The middle bone of a prosthetic finger links two parallel hinges. Datum: root hinge axis along y; x to the fingertip, z to the palm.
- Root: Ø2 × 14 pin, knurled at one end. The neighbour's tongue, a Ø8.6 pulley and a spring fill y −5 to 5. Bends 0–90° to +z; when straight, stops on a face at x −6.3.
- Root spring's leg: Ø0.5, y 4.57, z −3.8, to x 8.2.
- Tip hinge at x 25: Ø3.2 bush, y −1.6 to 4.9, inside the next bone's 10 mm fork. That bone stops at x 18.7. Spring bore 7.1; fixed leg at y 1.95, z −3.8, back to x 16.8.
- A Ø0.5 tendon leaves the root pulley at y −3.45, z 3.5 and ends here, pulling 45 N. Its length is set with hinges pinned.
- Another crosses at y −2.8, from x 1, z −3.4 to x 24, z 3.4.
- 10 N sideways, 27 mm beyond the tip hinge.
- Under 18 mm wide. 200 a year.

A fork, a tongue, a slanting tendon way and a hollow in one small body suit powder printing in PA12; 200 a year would not pay for a mould with that many cores. Walls are 1.5 mm, and a 4.2 mm hole in the fork's floor lets the powder out.

The tongue is 3.2 mm thick. It runs on as a Ø6.4 mandrel through the spring, so the bush is held over 6.4 mm. The sideways load then presses the nylon with 6 × 270/(3.2 × 6.4²) = 12 MPa. A slot for the fixed leg lets the coil slide on over the mandrel.

The driven tendon ends under a clamp screw. Its brass insert needs solid nylon, so the hollow stops short on that side. The tendon pulls with 45 × sin 55° = 37 N along the screw, and in a hole of Ø2.6, as wide as the insert itself, the nylon wouldn't grip it. So the hole is Ø2.3, and the insert is pressed in hot. The screw leans back 55°, which lets a driver reach it over the pulley when the hinge is pinned. The crossing tendon gets a 1.6 mm way. Pin and bush holes are printed 0.3 mm small, at Ø1.7 and Ø2.9, and reamed to Ø2 and Ø3.2. Powder printing scatters by about 0.2 mm, so with an allowance of only 0.02 mm a hole could come out wider than the reamer and leave its pin or bush loose. With 0.3 mm, the reamer still takes 0.1 mm out of the widest hole.

The part in FreeCAD (millimetres):

```python
"""Middle phalanx."""

import math
import FreeCAD as App
import Part
from FreeCAD import Vector

MIDDLE_L = 25
FINGER_FLEX = 90
POSE = 1 / 6
MIDDLE = [(-7, 7.8, -7.2, 5.9, 5, 3.6), (2, 7.8, -7.2, 5.9, 5, 3.6), (10, 7.5, -6.8, 5.9, 6, 3.6), (20, 7.5, -6.8, 5.9, 6, 3.6)]
SHELL = 1.5
BULKHEAD = 2.2
FORK_Y = -5
PULLEY_Y = -3.45
LUG_Y = -1.6
PIN_D = 2
REAMING = 0.3  # fitting holes in nylon are drawn as sintered, and reamed so much wider; more than the print's scatter
MANDREL_END = 4.8  # the lug goes on through the spring as its mandrel, and holds the bush all this way
TENDON_HOLE = 1.6
POWDER_HOLE = (2.3, 1, 4.2)
CLAMP_AT, CLAMP_LEAN = (6.6, -2.4, 3.2), 55  # a screw in the fork's root sets a tendon's length; it leans back, so that a driver reaches it over the pulley
CLAMP_BORE = 4.4
CLAMP_BOSS = (11.2, 0)
INSERT = (1.6, 2.6, 3)  # thread, outside, length
INSERT_HOLE = 2.3  # narrower than the insert, which is pressed in hot
LANE = 0.65  # strands side by side in a pulley's groove
ARM, PULLEY, SHOULDER = 3.5, 4.3, 6.3
LUG, CHEEK, TONGUE, MANDREL, SEAT = 1.6, 5, 4.2, 6.4, 3.2
SPRING_WIRE, SPRING_RADIUS, SPRING_COILS, SPRING_LEG = 0.5, 3.8, 5, 8.2
COIL_GAP, LEG_PLAY, FORK_PLAY = 0.02, 0.5, 0.5


def slab(points, through, y0, y1):
    """A prism along Y from y0 to y1; its outline runs straight through points (x, z) and closes with an arc."""
    corners = [Vector(x, y0, z) for x, z in points]
    arc = Part.Arc(corners[-1], Vector(through[0], y0, through[1]), corners[0]).toShape()
    face = Part.Face(Part.Wire([Part.makePolygon(corners), arc]))
    return face.extrude(Vector(0, y1 - y0, 0))


def rod(a, b, d):
    way = Vector(b) - Vector(a)
    return Part.makeCylinder(d / 2, way.Length, Vector(a), way)


def polar(r, degrees):
    return r * math.cos(math.radians(degrees)), r * math.sin(math.radians(degrees))


def spline(points, start, end):
    """A smooth cubic through points at parameters 0, 1, 2 and so on, with the derivatives start and end at its ends."""
    first, last = points[0] + start * (1 / 3), points[-1] - end * (1 / 3)
    inner = [p * 6 for p in points[1:-1]]
    inner[0] -= first * 1.5
    inner[-1] -= last * 1.5
    n = len(inner)
    diagonal = [3.5] + [4] * (n - 2) + [3.5]
    for i in range(1, n):
        inner[i] -= inner[i - 1] * (1 / diagonal[i - 1])
        diagonal[i] -= 1 / diagonal[i - 1]
    inner[-1] *= 1 / diagonal[-1]
    for i in reversed(range(n - 1)):
        inner[i] = (inner[i] - inner[i + 1]) * (1 / diagonal[i])
    curve = Part.BSplineCurve()
    curve.buildFromPolesMultsKnots([points[0], first, *inner, last, points[-1]], [4] + [1] * n + [4],
                                   [float(k) for k in range(n + 2)], False, 3)
    return curve


def section(x, half, z0, z1, n_up, n_down):
    """The outline across X at x. n: 2 an ellipse, 3 full, 6 nearly square."""
    mid, edges = (z0 + z1) / 2, []
    for high, power in ((z1 - mid, n_up), (z0 - mid, n_down)):
        fine = []
        for k in range(401):
            t = k * math.pi / 400
            rise = abs(math.sin(t)) ** (2 / power) if 0 < k < 400 else 0
            fine.append(Vector(x, half * math.copysign(abs(math.cos(t)) ** (2 / power), math.cos(t)), mid + high * rise))
        run = [0]
        for a, b in zip(fine, fine[1:]):
            run.append(run[-1] + (b - a).Length)
        points = [fine[0]]
        for k in range(1, 12):
            s = run[-1] * k / 12
            i = sum(r <= s for r in run) - 1
            points.append(fine[i] + (fine[i + 1] - fine[i]) * ((s - run[i]) / (run[i + 1] - run[i])))
        points.append(fine[-1])
        way = Vector(0, 0, math.copysign(run[-1] / 12, high))
        edges.append(spline(points, way, way * -1).toShape())
    return Part.Wire(edges)


def even(rows, count):
    """Rows at even steps, on curves that pass through the given ones and never overshoot them."""
    steps = [math.hypot(b[0] - a[0], max(abs(v - u) for u, v in zip(a[1:4], b[1:4]))) for a, b in zip(rows, rows[1:])]
    rates = [[(v - u) / h for u, v in zip(a, b)] for a, b, h in zip(rows, rows[1:], steps)]
    slopes = [rates[0], *([2 * p * q / (p + q) if p * q > 0 else 0 for p, q in zip(a, b)] for a, b in zip(rates, rates[1:])), rates[-1]]
    for i in range(count):
        s, k = i * sum(steps) / (count - 1), 0
        while k < len(steps) - 1 and s > steps[k]:
            s, k = s - steps[k], k + 1
        t, h = s / steps[k], steps[k]
        yield [(1 + 2 * t) * (1 - t) ** 2 * a + t * (1 - t) ** 2 * h * p + t * t * (3 - 2 * t) * b + t * t * (t - 1) * h * q
               for a, b, p, q in zip(rows[k], rows[k + 1], slopes[k], slopes[k + 1])]


def skin(rows):
    """A smooth solid along X through rows (x, half width, z0, z1, n above, n below)."""
    return Part.makeLoft([section(*row) for row in even(rows, 9)], True, False, False, 8)


def room(rows, wall, start, end):
    """The hollow inside a skin, from start to end."""
    inner = [(x, half - wall, z0 + wall, z1 - wall, *fullness) for x, half, z0, z1, *fullness in rows]
    return skin(inner).common(Part.makeBox(end - start, 40, 40, Vector(start, -20, -20)))


def leg_y(turns=0):
    """Where the spring's wire lies along the axis, so many turns from its fixed leg."""
    return LUG + 0.1 + SPRING_WIRE / 2 + turns * (SPRING_WIRE + COIL_GAP)


def fork():
    """What is cut from the root of a phalanx: its round cheeks, the slot, and the holes for pin, spring leg and powder."""
    clear, cheek = PULLEY + FORK_PLAY, SHOULDER - 0.2
    # the square back meets the shoulder when the joint is straight
    top = polar(cheek, 180 - FINGER_FLEX)
    reach = polar(14, 90 - FINGER_FLEX)
    far = (top[0] + reach[0], top[1] + reach[1])
    cheeks = slab([top, far, (far[0], 25), (-25, 25), (-25, -25), (-SHOULDER, -25), (-SHOULDER, -2.5), (-cheek, 0)],
                  polar(cheek, 180 - FINGER_FLEX / 2), -15, 15)
    slot = slab([(clear, 0), (clear, 20), (-20, 20), (-20, -clear), (0, -clear)], polar(clear, -45), FORK_Y, CHEEK)
    pin = rod((0, -15, 0), (0, 15, 0), PIN_D - REAMING)
    y = leg_y(SPRING_COILS + FINGER_FLEX * POSE / 360)
    leg = rod((0, y, -SPRING_RADIUS), (SPRING_LEG + 0.6, y, -SPRING_RADIUS), SPRING_WIRE + LEG_PLAY)
    y, z, d = POWDER_HOLE
    powder = rod((0, y, z), (clear + BULKHEAD + 1, y, z), d)
    return [cheeks, slot, pin, leg, powder]


def lug():
    """The tongue that a joint turns on, from the shoulder to the axis, and the spring's mandrel beside it."""
    root = -SHOULDER - 1
    tongue = slab([(0, -TONGUE), (root, -TONGUE), (root, TONGUE), (0, TONGUE)], (TONGUE, 0), LUG_Y, LUG)
    return tongue.fuse(rod((0, 0, 0), (0, MANDREL_END, 0), MANDREL)).removeSplitter()


def lug_holes():
    """The bush's seat, and the slot in which the spring's fixed leg slides as the coil goes over its mandrel."""
    x, z, r = -SHOULDER, -SPRING_RADIUS, (SPRING_WIRE + LEG_PLAY) / 2
    y0 = leg_y()
    y1 = y0 + MANDREL_END - LUG
    a, b = Vector(x, y0, z - r), Vector(x, y1, z - r)
    c, d = Vector(x, y1, z + r), Vector(x, y0, z + r)
    outline = Part.Wire([
        Part.LineSegment(a, b).toShape(),
        Part.Arc(b, Vector(x, y1 + r, z), c).toShape(),
        Part.LineSegment(c, d).toShape(),
        Part.Arc(d, Vector(x, y0 - r, z), a).toShape(),
    ])
    slot = Part.Face(outline).extrude(Vector(SHOULDER - SPRING_LEG - 0.8, 0, 0))
    return [rod((0, LUG_Y - 1, 0), (0, MANDREL_END + 1, 0), SEAT - REAMING), slot]


def past_shoulder():
    return Part.makeBox(40, 60, 60, Vector(-SHOULDER, -30, -30))


def root_wall():
    """Where the hollow begins, in front of a fork."""
    return PULLEY + FORK_PLAY + BULKHEAD


def crossing():
    """Ends of the passive tendon's straight run, from the back of the PIP pulley to the palm side of the DIP pulley."""
    angle = math.degrees(math.asin(2 * ARM / MIDDLE_L))
    x, z = polar(ARM, angle - 90)
    return Vector(x, PULLEY_Y + LANE, z), Vector(MIDDLE_L - x, PULLEY_Y + LANE, -z)


def clamp_boss():
    """What stays solid round a clamp's insert."""
    x, y = CLAMP_BOSS
    return Part.makeBox(x, 10, 20, Vector(0, y - 10, -10))


def clamp_seat():
    """The recess for a tendon's clamp screw, which leaves a small notch ahead of the fork, and the hole for its insert."""
    at = Vector(*CLAMP_AT)
    lean = math.radians(CLAMP_LEAN)
    up = Vector(-math.sin(lean), 0, math.cos(lean))
    return [rod(at - up * (INSERT[2] + 0.2), at + up, INSERT_HOLE), rod(at, at + up * 8, CLAMP_BORE)]


tip = Vector(MIDDLE_L, 0, 0)
hollow = room(MIDDLE, SHELL, root_wall(), MIDDLE_L - SHOULDER - BULKHEAD).cut(clamp_boss())
part = skin(MIDDLE).cut(past_shoulder().translated(tip))
part = part.fuse(lug().translated(tip)).removeSplitter()
for tool in fork():
    part = part.cut(tool)
part = part.cut(hollow)
for hole in lug_holes():
    part = part.cut(hole.translated(tip))
for tool in clamp_seat():
    part = part.cut(tool)
part = part.cut(rod(*crossing(), TENDON_HOLE))

result = part.removeSplitter()
Part.show(result)
```
